Design the open liquid tank of a bench chiller: 3 L of water and glycol, -15 to 25 °C. Datum: the shelf's top, on the tank's axis; x forward.

- Insulation 20 mm thick goes under and round the tank. The cabinet is 233 wide inside.
- Top: a gasket ring, 198/182 across, lies on the tank at height 182 and is pressed from above.
- A cooling coil stands inside, 130 across, its top at 135. Half a litre must stand above it.
- Tubes to be joined leak-tight through the floor: 10 mm at (35, 0) and (-35, -60), 13 mm at (-30, 0), 8 mm at (0, -35). Through the wall: 13 mm at height 81, 157° round from x.

All the tubes are stainless. The outlet at (-30, 0) must empty the tank. 2,000 a year.

Stainless tubes pass through floor and wall, so a tank of the same 304 lets every one be welded in, with no seals. I draw it from 1 mm sheet. A rolled and welded shell would add a long seam under the liquid.

Inside it is 170 mm across and 161 mm deep, 3.7 L to the brim. With 3 L and the coil in, about 20 mm stays free at the top, and 0.6 L stands over the coil. With insulation the body is 212 mm wide, inside the 233 available.

The top edge turns outward to 198 mm and gives the gasket a flat seat. It also stiffens the mouth.

The blank is about 380 mm across, 2.2 times the body. That is too much for one draw, so it takes two, with 5.5 mm inside radii. The holes are pierced afterwards, since drawing would distort them. They are 0.2 mm wider than their tubes for the weld.

The part in build123d (millimetres):

```python
"""Tank. The origin is on its axis, at the underside of its floor, 20 above the shelf's top."""

from math import atan2, degrees
from build123d import *

TOP = 516
PLATE = 1.5
SHELF_Z = 332.5
SHELF_TOP = SHELF_Z + PLATE
NOZZLE_X = -104
NOZZLE_Y = 46
TANK_X, TANK_R, TANK_T, TANK_FILLET, RIM_R, JACKET = 5, 85, 1, 5.5, 99, 20
TANK_Z = SHELF_TOP + JACKET
WELD_PLAY = 0.2
SPIGOT_TUBE = (13, 1.5)
ELBOW_Z = 415
WELL_D = 8
COIL_TUBE = (10, 1.2)
COIL_R = 60
COIL_LEAD = 35
RISER, TAIL, OUTLET, WELL = (COIL_LEAD, 0), (-COIL_LEAD, -COIL_R), (-30, 0), (0, -35)
FLOOR_HOLES = [(RISER, COIL_TUBE[0]), (TAIL, COIL_TUBE[0]), (OUTLET, SPIGOT_TUBE[0]), (WELL, WELL_D)]
ELBOW_ANGLE = degrees(atan2(NOZZLE_Y, NOZZLE_X - TANK_X))
X = Vector(1, 0, 0)
Y = Vector(0, 1, 0)


def folded(points, t, radius=None):
    """The section of a bent sheet from its middle line. The inside radius is one thickness unless given."""
    with BuildSketch() as section:
        with BuildLine():
            FilletPolyline(*points, radius=(radius or t) + t / 2)
        trace(line_width=t)
    return section.sketch


def holes(d, *places):
    with Locations(*places):
        Cylinder(d / 2, 12, mode=Mode.SUBTRACT)


def tank_section(rim=RIM_R):
    r, top = TANK_R + TANK_T / 2, TOP - TANK_Z - TANK_T / 2
    return folded([(0, TANK_T / 2), (r, TANK_T / 2), (r, top), (rim, top)], TANK_T, TANK_FILLET)


ELBOW_PORT = Rot(0, 0, ELBOW_ANGLE) * Plane((TANK_R, 0, ELBOW_Z - TANK_Z), Y, X).location

with BuildPart() as tank:
    with BuildSketch(Plane.XZ):
        add(tank_section())
    revolve(axis=Axis.Z)
    for at, d in (*FLOOR_HOLES, (ELBOW_PORT, SPIGOT_TUBE[0])):
        holes(d + WELD_PLAY, at)

result = tank.part
```
